Two of these close the sides of a welded box that holds a die-closing cylinder. Measure from the box's front lower corner. It is 330 mm long and 380 mm high, with a core 470 mm wide: a base 40 mm high, two upright plates 40 mm thick flush with front and rear, and a bar on top of each. The whole must be 520 mm wide, to fit between the two sides of a mesh guard.

The cylinder pushes back on the rear plate with 94 kN, 190 mm above the underside, where the box is bolted down. The guard is screwed to each side with M8 at 310 mm from the front, 32.5 and 350 mm up. On one side a splash cover takes two M8 screws down into the top edge, at 160 and 280 mm. Twenty cheeks a year.

The cylinder tries to tip the box backward, and the two cheeks resist like short upright beams. At their foot the moment is 94 kN x 190 mm = 17.9 kN m. Two plates 25 mm thick and 330 mm long have a modulus of 2 x 25 x 330² / 6 = 907,500 mm³, so the stress is about 20 MPa. Such stiffness keeps the guide bores in the end plates in line.

The thickness also serves the top edge: an M8 thread in its middle keeps 8.5 mm of metal on each side. Those two threads are 18 mm deep; the guard's go right through.

S355 plate is cut to a plain 330 x 380 mm rectangle and drilled in a jig. Both sides get all the holes, although only one carries the cover, so left and right are the same piece.

The model, in FreeCAD:

```python
"""Plain cheek, drawn lying flat: x runs from front to rear, y up the box and z through the plate.
The box's front lower corner is at x = 570, y = 540."""

import math

import FreeCAD as App
import Part
from FreeCAD import Vector

WALL = 25
HEAD_Z = 540
HEAD_SPAN, HEAD_TOP = (570, 900), 920
GUARD_Z = (555, 915)
GUARD_TABS, GUARD_BOLT_X = (35, 50), 880  # heights of the guard's lower and upper tabs, and x of their bolts
COVER_BOLT_X = (730, 850)
PITCH = {8: 1.25}
TAP_DRILL = {8: 6.8}
DOWN = Vector(0, 0, -1)


def tan(a):
    return math.tan(math.radians(a))


def drill_tapped(shape, d, at, depth, along=DOWN, blind=False):
    """Cut a tapped hole; a blind one has its drill run on past the thread to a conical point."""
    shape = shape.cut(Part.makeCylinder(d / 2, depth, at, along))
    if blind:
        core, deep = TAP_DRILL[d], depth + 2 * PITCH[d]
        shape = shape.cut(Part.makeCylinder(core / 2, deep, at, along))
        shape = shape.cut(Part.makeCone(core / 2, 0, core / 2 / tan(59), at + along * deep, along))
    return shape


GUARD_BOLT_Z = (GUARD_Z[0] + GUARD_TABS[0] / 2, GUARD_Z[1] - GUARD_TABS[1] / 2)


def make_plain_cheek():
    cheek = Part.makeBox(HEAD_SPAN[1] - HEAD_SPAN[0], HEAD_TOP - HEAD_Z, WALL, Vector(HEAD_SPAN[0], HEAD_Z, 0))
    for z in GUARD_BOLT_Z:
        cheek = drill_tapped(cheek, 8, Vector(GUARD_BOLT_X, z, WALL), WALL)
    for x in COVER_BOLT_X:
        cheek = drill_tapped(cheek, 8, Vector(x, HEAD_TOP, WALL / 2), 18, Vector(0, -1, 0), blind=True)
    return cheek


result = make_plain_cheek()
Part.show(result)
```
